A drone's rear propeller motor is mounted in the end of its plastic tail. It must come out backwards, together with the part asked for here, after two screws are undone. Datum: the motor's axis.

- A heat-resistant ring is bonded in the tail. Its bore is 44 mm and it is 6 mm thick.
- Two M3 screws enter through the ring from left and right, at half its thickness. Their tips reach to 17 mm from the axis.
- The motor's base, 49 mm across, bears on the ring's rear face, which takes the 75 N of forward thrust. It has four M4 threads on a 30 mm circle, at 45° to the vertical.
- A cable bundle of 7.5 mm passes 16.5 mm below the axis.
- Torque is 2.4 N·m at peak. The motor runs hot.
- 150 a year.

Thrust goes from the motor's base straight into the ring, so this plate carries only torque, weight and the pull of the screws. It is a disc turned from 7075 bar, 43.94 mm across and 6 mm thick, with 0.06 mm of play in the ring's bore. The front edge has a 0.5 mm chamfer, as that edge enters first.

Two radial M3 threads meet the side screws, which engage over 5 mm. At peak torque each takes 2.4 N·m / 44 mm = 55 N. A plastic plate would creep under those threads beside a hot motor; aluminium doesn't.

Four 4.3 mm holes take the motor's screws from the front. An 8 mm hole passes the cable below the axis, with a second one opposite, and both keep 1.5 mm of metal to the rim. A 14 mm hole opens the centre.

The part in OpenSCAD (millimetres):

```openscad
// Motor plate. Takes the cruise motor on four M4 screws, 30 circle, and comes out of the tail with it

$fn = 96;

FIREWALL_T = 6;
MOTOR_PLATE_D = 44;
PLATE_PLAY = 0.06;
PLATE_CENTRE_D = 14;
PLATE_WAYS = [16.5, 8];
CRUISE_MOTOR = [50, 62, 42, 7, 30, 4];

eps = 0.01;


module tube(outside, inside, length, edge) {
    rotate_extrude()
        polygon([
            [inside / 2, 0],
            [outside / 2, 0],
            [outside / 2, length - edge],
            [outside / 2 - edge, length],
            [inside / 2, length]
        ]);
}

module motor_screws(motor) {
    for (k = [0:3])
        rotate(45 + 90 * k)
            translate([motor[4] / 2, 0, 0])
                children();
}

module radial_holes(across, diameter, depth) {
    for (side = [1, -1])
        translate([side * across / 2, 0, FIREWALL_T / 2])
            rotate([0, -90 * side, 0])
                cylinder(d = diameter, h = depth);
}

module motor_plate_holes() {
    translate([0, 0, -eps]) {
        motor_screws(CRUISE_MOTOR)
            cylinder(d = 4.3, h = FIREWALL_T + 2 * eps);
        for (side = [1, -1])
            translate([0, side * PLATE_WAYS[0], 0])
                cylinder(d = PLATE_WAYS[1], h = FIREWALL_T + 2 * eps);
    }
}

module motor_plate_taps() {
    radial_holes(MOTOR_PLATE_D, 3, (MOTOR_PLATE_D - PLATE_CENTRE_D) / 2 + 0.3);
}


difference() {
    tube(MOTOR_PLATE_D - PLATE_PLAY, PLATE_CENTRE_D, FIREWALL_T, 0.5);
    motor_plate_holes();
    motor_plate_taps();
}
```
